The steel frame of an animatronic dinosaur's head hangs from its neck through this part. Two upright cheek plates stand with their inner faces 132 mm apart, and their straight rear edges run from 70 to 200 mm above the jaw's axis. From behind comes a 40 mm square steel tube, which meets this part near mid-width, 128 mm above the jaw's axis and 43 degrees off square, because the head is turned. About 50 kg of head lies 0.5 m ahead, so the joint carries 250 N m. Foam and skin cover it all. Six a year are needed.

Everything here is welded and nothing needs a bolt, so a plain rectangle of S235 plate is enough, laser cut with no holes.

It is 132 mm wide to fit between the cheek plates. Its 120 mm height stops 2 mm above the lower end of their rear edges and 8 mm below the upper end, which leaves a ledge for the welds. Cut at that angle, the tube's end covers about 55 mm of the width, so there is flat plate all round it for its own weld.

The thickness comes from the tube's push and pull. 250 N m over 41 mm is 6 kN at its top and bottom edges. A 50 mm strip, held at both sides, then sees 6,000 × 132 / 8 = 99 N m, or about 120 MPa at 10 mm thick. At 6 mm the same strip would see 330 MPa and yield.

The part in build123d (millimetres):

```python
"""Skull back, laid flat: X runs across the head, and Y up from the jaw's axis."""

from functools import cache
from build123d import *

CHEEK_Y = 66


def oblong(x0, y0, x1, y1, radius=0):
    return (x0, y0, radius), (x1, y0, radius), (x1, y1, radius), (x0, y1, radius)


def profile(corners):
    """The face within corners (x, y), or (x, y, radius) where they are rounded."""
    with BuildSketch() as sketch:
        Polygon(*(corner[:2] for corner in corners), align=None)
        for x, y, radius in (corner for corner in corners if corner[2:] > (0,)):
            fillet(sketch.vertices().sort_by_distance((x, y, 0))[0], radius)
    face = sketch.face()
    return face if face.normal_at().Z > 0 else -face


@cache
def plate(corners, thickness, holes=(), windows=()):
    """A laser-cut plate on z = 0, with holes (x, y, d)."""
    outside, openings = profile(corners), [profile(window) for window in windows]
    with BuildPart() as part:
        with BuildSketch():
            add(outside)
            for opening in openings:
                add(opening, mode=Mode.SUBTRACT)
            for x, y, d in holes:
                with Locations((x, y)):
                    Circle(d / 2, mode=Mode.SUBTRACT)
        extrude(amount=thickness)
    return part.part


PLATE = 10

result = plate(oblong(-CHEEK_Y, 72, CHEEK_Y, 192), PLATE)
```
